- Holds a hose conduit clear of a robot's turret as it turns.
- Datum: the middle one of three M10 threads in a vertical pad. They are level and 35 mm apart. The pad reaches about 20 mm above and below them.
- The conduit's clamp stands upright on a foot of 20 × 50 mm, the long side pointing roughly away from the turret. One M8 screw from above holds it and reaches 8 mm below the foot.
- That screw's place: 205 mm out from the pad's face, 58 mm to the right, with the foot 73 mm below the datum.
- Pull of the conduit: 300 N in any direction.
- Dust and splashes. 1,200 a year.

A plate that runs down the pad and then out under the clamp needs one bend, so this is an angle of S235, laser cut and bent.

Thickness comes from the clamp's screw: 8 mm of plate gives the M8 thread its full 8 mm, with no nut to hold underneath. Strength follows. A pull of 300 N at 205 mm makes 62 N m, and the plate is weakest across its two screw holes, where 78 × 8 mm of section has 832 mm³. So the stress is 74 MPa, under a third of S235's yield strength.

The 100 mm width covers both the clamp's screw, 58 mm to the right, and the middle and right-hand threads. Those two take M10 screws through 11 mm holes; the third stays free. The outer leg ends 35 mm beyond the clamp's screw, so the foot is supported over its whole length. The bend has a 12 mm inner radius, 1.5 times the thickness, which S235 takes without cracking. Paint keeps out rust.

CAD program (build123d, mm):

```python
"""Turret bracket, placed as on the robot: the origin is on the floor, in the axis about which the turret turns.
The datum, the middle thread at the pad's face, is at (-320, -275, 376). +z is up, -y points out from the pad and +x to the right."""

import math
from typing import NamedTuple
from build123d import *

PITCH = {3: 0.5, 4: 0.7, 6: 1, 8: 1.25, 10: 1.5, 12: 1.75, 16: 2, 20: 2.5}
CLEARANCE = {3: 3.4, 4: 4.5, 6: 6.6, 8: 9, 10: 11, 12: 13.5, 16: 17.5}
CLAMP_SCREW = 8
BRACKET_THICKNESS = 8
TURRET_PAD_Y, TURRET_PAD_HOLES = -275, [(-355, 376), (-320, 376), (-285, 376)]
TURRET_BRACKET_X, TURRET_BRACKET_WIDTH, TURRET_BRACKET_Z, TURRET_BRACKET_TOP, TURRET_BRACKET_END, TURRET_BRACKET_BEND = -285, 100, 303, 396, -515, 12
TURRET_CLAMP_AT = (-262, -480)


def on_x(x, way=1, y=0, z=0):
    return Plane((x, y, z), x_dir=(0, 1, 0), z_dir=(way, 0, 0))


def on_y(y, way=1, x=0, z=0):
    return Plane((x, y, z), x_dir=(1, 0, 0), z_dir=(0, way, 0))


def on_z(z, way=1, x=0, y=0):
    return Plane((x, y, z), x_dir=(1, 0, 0), z_dir=(0, 0, way))


def outline(points):
    """A face through corners (x, y) or (x, y, radius)."""
    turns = []
    for before, here, after in zip([points[-1], *points], points, [*points[1:], points[0]]):
        corner = Vector(here[:2])
        if len(here) == 2:
            turns.append([corner])
            continue
        back, on = (Vector(before[:2]) - corner).normalized(), (Vector(after[:2]) - corner).normalized()
        half = math.radians(back.get_angle(on)) / 2
        leg, crown = here[2] / math.tan(half), here[2] / math.sin(half) - here[2]
        turns.append([corner + back * leg, corner + (back + on).normalized() * crown, corner + on * leg])
    edges = []
    for turn, following in zip(turns, [*turns[1:], turns[0]]):
        if len(turn) == 3:
            edges.append(Edge.make_three_point_arc(*turn))
        edges.append(Edge.make_line(turn[-1], following[0]))
    return Face(Wire(edges))


def spin(profile, plane=Plane.XY, mode=Mode.ADD):
    """Revolves corners (radius, height) about the plane's normal."""
    revolve(plane * (Plane.XZ * outline(profile)), Axis(plane.origin, plane.z_dir), mode=mode)


def disc(diameter, x=0, y=0):
    return Pos(x, y) * Face(Wire.make_circle(diameter / 2))


class Holes(NamedTuple):
    """Holes of one size: "drill", "tap", "ream" or "pin" (reamed all the way) with the drill's point under them, or a flat-bottomed "counterbore"."""
    plane: Plane
    points: list
    d: float
    depth: float
    kind: str = "drill"
    sink: float = 0

    @property
    def drill(self):
        return {"tap": round(self.d - PITCH.get(self.d, 0) + 0.01, 1), "ream": self.d - 0.2, "pin": self.d - 0.2}.get(self.kind, self.d)

    @property
    def drill_depth(self):
        return self.depth + {"tap": 3 * PITCH.get(self.d, 0), "ream": 2}.get(self.kind, 0)

    def cutters(self):
        r, pilot, tip = self.d / 2, self.drill / 2, 0 if self.kind == "counterbore" else 0.3 * self.drill
        foot = dict.fromkeys([(pilot, -self.drill_depth), (pilot, -self.depth), (r, -self.depth)])
        mouth = [(r, r - self.sink / 2), (self.sink / 2 + 1, 1)] if self.sink else [(r, 1)]
        with BuildPart() as part:
            spin([(0, -self.drill_depth - tip), *foot, *mouth, (0, 1)])
        return [place * part.part for place in places(self.plane, self.points)]


def places(plane, points):
    return [plane.location * Pos(*p) for p in points]


def machine(cuts):
    for cut in cuts.values():
        add(cut.cutters(), mode=Mode.SUBTRACT)


def pierce(plane, points, d, depth):
    """Plain holes, down from the plane."""
    extrude([plane * disc(d, *p) for p in points], depth, dir=-plane.z_dir, mode=Mode.SUBTRACT)


TURRET_BRACKET_CUTS = {"clamp screw": Holes(on_z(TURRET_BRACKET_Z), [TURRET_CLAMP_AT], CLAMP_SCREW, BRACKET_THICKNESS + 3, "tap")}

t, r, y, z = BRACKET_THICKNESS, TURRET_BRACKET_BEND, TURRET_PAD_Y, TURRET_BRACKET_Z
side = outline([(y, TURRET_BRACKET_TOP), (y - t, TURRET_BRACKET_TOP), (y - t, z, r), (TURRET_BRACKET_END, z), (TURRET_BRACKET_END, z - t), (y, z - t, r + t)])
with BuildPart() as part:
    extrude(on_x(TURRET_BRACKET_X - TURRET_BRACKET_WIDTH / 2) * side, TURRET_BRACKET_WIDTH, dir=(1, 0, 0))
    pierce(on_y(y - t, -1), TURRET_PAD_HOLES[1:], CLEARANCE[10], t)
    machine(TURRET_BRACKET_CUTS)

result = part.part
```
